When no cable is plugged into the hand, its inlet needs a cover that keeps out rain and water jets (IP65). An operator takes it off and puts it on by hand.

The cover goes on a round housing. Measured outward along the port from the base's axis, the housing has:

- a shoulder at 52.3, out to 29 mm diameter;
- an O-ring 24.5 x 1.5 in a groove from 52.9 to 54.9, with a 24.8 mm root, in a 27 mm land;
- an M27 x 1 male thread from 54.9 to its end at 58.6.

The inlet in the middle stands out to 60.0 and must not be touched. The cover meets sap, sun and knocks. Quantity: 120 a year.

A screwed cap seals by its bore rather than its face, so hand tightening is enough. It is bored, threaded and parted from 6061-T6 bar, faced in a second chucking, and anodised black.

From the mouth inward:

- a lead-in from 28.0 to 27.1 mm over 0.8 mm, so the O-ring isn't cut as it enters;
- a 27.1 mm bore, which leaves 1.15 mm over the groove's root and squeezes the 1.5 mm cord by 23%;
- the M27 x 1 thread, 3.7 mm long, to match the housing's;
- a 27.4 mm relief, 2 mm wide, where the threading tool runs out.

The floor lies at 60.6, so the inlet has 0.6 mm of air. The end wall is 1.7 mm thick.

Outside, the cap is a plain barrel 32 mm across and 10 mm long. A 2.5 mm radius on its outer edge keeps branches from catching.

The part in FreeCAD (millimetres):

```python
"""Port cap."""

import FreeCAD as App
import Part
from FreeCAD import Vector

GLAND_WIDTH = 2
RAMP, RAMP_L = 0.45, 0.8  # the 30 degree lead-in of the bore that the O-ring enters
CAP_SEAT = 52.3
CAP_END = 62.3
PORT_CAP_D = 32
PORT_CAP_EDGE = 2.5
CAP_THREAD = 27
CAP_FLOOR = 60.6
SEAL_PLAY = 0.1
SEAL_LAND = 0.6
CAP_GLAND = CAP_SEAT + SEAL_LAND + GLAND_WIDTH


def turned(*points):
    """A body of revolution about z; the points are (diameter, z)."""
    profile = [Vector(d / 2, 0, z) for d, z in points]
    face = Part.Face(Part.makePolygon(profile + profile[:1]))
    return face.revolve(Vector(0, 0, 0), Vector(0, 0, 1), 360)


def edges_at(shape, z):
    return [e for e in shape.Edges if abs(e.CenterOfMass.z - z) < 1e-3]


relief, bore = CAP_FLOOR - GLAND_WIDTH, CAP_THREAD + SEAL_PLAY
cap = Part.makeCylinder(PORT_CAP_D / 2, CAP_END - CAP_SEAT, Vector(0, 0, CAP_SEAT))
cap = cap.makeFillet(PORT_CAP_EDGE, edges_at(cap, CAP_END))
cap = cap.makeChamfer(0.5, edges_at(cap, CAP_SEAT))
cap = cap.cut(turned((0, CAP_SEAT), (bore + 2 * RAMP, CAP_SEAT), (bore, CAP_SEAT + RAMP_L), (bore, CAP_GLAND), (CAP_THREAD, CAP_GLAND), (CAP_THREAD, relief),
                     (CAP_THREAD + 0.4, relief), (CAP_THREAD + 0.4, CAP_FLOOR), (0, CAP_FLOOR)))

result = cap
Part.show(result)
```
